Under each motor of a six-rotor sprayer sits a cover that houses the motor's potted controller, a disc 62 mm across and 10.5 mm thick with parts standing 7 mm above it and the motor's plug 14 mm, and that also forms the lower half of the grip on the arm. The motor housing above meets it at z = 0, with an outline 102 mm round about the shaft and a neck 52 mm wide reaching to x = -112; it is hollow up to z = 6 over the controller, save in the middle, where the turning shaft comes down to z = 1, and along the tube it stays 0.8 mm clear of the cover, so that the grip can close; the arm is a 40 mm tube on z = 0 that ends at x = -53, a lamp 19 mm across hangs below at x = -36, and on four of the six a soft nozzle mount, 44 mm long across the arm, fixes under the centre and may pass on a knock of 20 N from 305 mm below z = 0. Air for controller and motor has to enter here, the rotor lifts the arm with 216 N, the surroundings are wet with crop chemicals, and we need 18,000 a year.

The pan carries clamp load and takes heat from the controller, so it is aluminium. Its thin, deep shape and the volume call for die casting, followed by drilling, tapping and paint.

The floor is 2.5 mm thick and lies at z = -21.5, so the controller is bonded flat on metal and its top ends 4 mm below the joint; only the motor's plug rises 3 mm above the joint, into the housing's hollow. Nine 8 mm vents lie at 37 mm radius, just outside the 62 mm disc, so air passes the controller's edge on its way up.

The neck has a half-round seat for the tube and, in lugs on both sides, four M4 threads, into which the housing's clamp screws pull. Four posts, 26 mm each way from the shaft, guide long M3 screws up into the housing; they clear the controller.

Under the centre a pad thickens the floor to 5.5 mm, which gives two M3 threads enough metal for the nozzle mount. A 6 mm hole passes the lamp's lead.

The model, in OpenSCAD:

```openscad
// Controller pan.

$fn = 96;

TUBE_D = 40;  // standard arm tube
HOUSING_R = 51;
NECK_W = 26;
NECK_END = -112;
FLANGE_H = 9;
PAN_KNEE = -13;
PAN_BOTTOM = -24;
PAN_WALL = 2.5;
TUBE_SEAT = TUBE_D - 0.06;  // the split clamp has its whole gap to close on the 40 mm arm tube
CLAMP_SCREWS = [for (x = [-100, -88], y = [-29, 29]) [x, y]];
PAN_SCREWS = [for (x = [-26, 26], y = [-26, 26]) [x, y]];
NOZZLE_SCREWS = [[0, -17], [0, 17]];
NOZZLE_PAD = -27;
LAMP_X = -36;
PAN_VENT_D = 8;
PAN_VENT_R = 37;
PAN_VENT_ANGLES = [for (a = [-90, 0, 90], b = [-17, 0, 17]) a + b];

NECK_FILLET = 40;
LUG_R = 5.2;
FLOOR = PAN_BOTTOM + PAN_WALL;
ROUND = 240;  // facets of the large radii
eps = 0.01;

function inset(depth, draft = 2) = depth * tan(draft);

// A block from z = 0 down, narrowing by the draft on the way.
module drafted_block(x0, x1, half_width, depth) {
    size = [x1 - x0, 2 * half_width];
    t = 2 * inset(depth);
    translate([(x0 + x1) / 2, 0, 0])
        mirror([0, 0, 1])
            linear_extrude(depth, scale = [(size.x - t) / size.x, (size.y - t) / size.y])
                square(size, center = true);
}

// A disc from z = 0 down, narrowing by the draft on the way.
module drafted_disc(r, depth) {
    translate([0, 0, -depth])
        cylinder(h = depth, r1 = r - inset(depth), r2 = r);
}

// Fills an inner corner between two drafted walls, hollowed by a radius around the centre.
module drafted_web(centre, a, b, r, depth) {
    difference() {
        translate([0, 0, -depth])
            linear_extrude(depth)
                polygon([centre, a, b]);
        translate([centre.x, centre.y, -depth - eps])
            cylinder(h = depth + 2 * eps, r1 = r + inset(depth), r2 = r);
    }
}

module rod(d, z0, z1, d1) {
    translate([0, 0, z0])
        cylinder(h = z1 - z0, d1 = d, d2 = d1);
}

module bore(d, z0, z1, d1 = 0) {
    rod(d, z0 - eps, z1 + eps, d1 > 0 ? d1 : d);
}

// The motor's circle, flowing into the neck.
module housing_flange() {
    x = -sqrt(pow(HOUSING_R + NECK_FILLET, 2) - pow(NECK_W + NECK_FILLET, 2));
    drafted_disc(HOUSING_R, FLANGE_H, $fn = ROUND);
    drafted_block(NECK_END, 0, NECK_W, FLANGE_H);
    for (side = [-1, 1])
        drafted_web([x, side * (NECK_W + NECK_FILLET)], [0, 0], [x, 0],
                    NECK_FILLET, FLANGE_H, $fn = ROUND);
}

// Half of a tube along x, below the parting, with draft on its ends.
module half_tube(d, x0, x1, top = 0) {
    t = inset(d);
    intersection() {
        translate([x0 - 1, 0, 0])
            rotate([0, 90, 0])
                cylinder(h = x1 - x0 + 2, d = d, $fn = ROUND);
        rotate([90, 0, 0])
            linear_extrude(2 * d, center = true)
                polygon([[x0, top], [x0 + t, -d], [x1 - t, -d], [x1, top]]);
    }
}

module clamp_lugs() {
    depth = FLANGE_H + 0.5;
    x0 = CLAMP_SCREWS[0].x;
    x1 = CLAMP_SCREWS[3].x;
    side_y = -sqrt(pow(LUG_R, 2) - pow(5, 2));
    end_x = -sqrt(pow(LUG_R, 2) - pow(3, 2));

    drafted_block(x0, x1, 32, depth);
    drafted_block(x0 - 5, x1 + 5, 28, depth);
    for (p = CLAMP_SCREWS)
        translate([p.x, p.y, 0])
            scale([sign(p.x - (x0 + x1) / 2), sign(p.y), 1]) {
                drafted_disc(LUG_R, depth);
                // inner corners beside the screw
                drafted_web([5, side_y], [0, 0], [0, side_y], 0, depth);
                drafted_web([end_x, 3], [0, 0], [end_x, 0], 0, depth);
            }
}

module nozzle_pad() {
    h = PAN_BOTTOM + 1 - NOZZLE_PAD;
    hull()
        for (x = [-3, 3], y = [-13, 13])
            translate([x, y, NOZZLE_PAD])
                cylinder(h = h, r1 = 10 - inset(h, 3), r2 = 10);
}

module pan_body() {
    housing_flange();
    clamp_lugs();
    half_tube(TUBE_D + 6, NECK_END + 0.5, -35);
    rotate_extrude($fn = ROUND)
        polygon([
            [0, -1],
            [HOUSING_R - 0.3, -1],
            [HOUSING_R - 0.7, PAN_KNEE],
            [HOUSING_R - 7, PAN_BOTTOM],
            [0, PAN_BOTTOM]
        ]);
    nozzle_pad();
}

module pan_cavity() {
    rotate_extrude($fn = ROUND)
        polygon([
            [0, eps],
            [HOUSING_R - 3, eps],
            [HOUSING_R - 3, 0],
            [HOUSING_R - 3.5, PAN_KNEE + 0.7],
            [HOUSING_R - 8.7, FLOOR],
            [0, FLOOR]
        ]);
}

module controller_pan_casting() {
    difference() {
        union() {
            difference() {
                pan_body();
                pan_cavity();
                half_tube(TUBE_SEAT, NECK_END - 3, -36, top = eps);
            }
            for (p = PAN_SCREWS)
                translate(p)
                    rod(8.2, FLOOR - 1, 0, 7.2);
        }
        for (p = PAN_SCREWS)
            translate(p)
                bore(3.9, PAN_BOTTOM, 0, 3.3);
        translate([LAMP_X, 0, 0])
            bore(6, PAN_BOTTOM, FLOOR + 2, 6.3);
        for (angle = PAN_VENT_ANGLES)
            rotate([0, 0, angle])
                translate([PAN_VENT_R, 0, 0])
                    bore(PAN_VENT_D, PAN_BOTTOM, FLOOR + 2, PAN_VENT_D + 0.5);
    }
}

difference() {
    controller_pan_casting();
    for (p = CLAMP_SCREWS)
        translate(p)
            bore(4, -FLANGE_H - 1, 0);  // M4
    for (p = NOZZLE_SCREWS)
        translate(p)
            bore(3, NOZZLE_PAD, FLOOR);  // M3
}
```
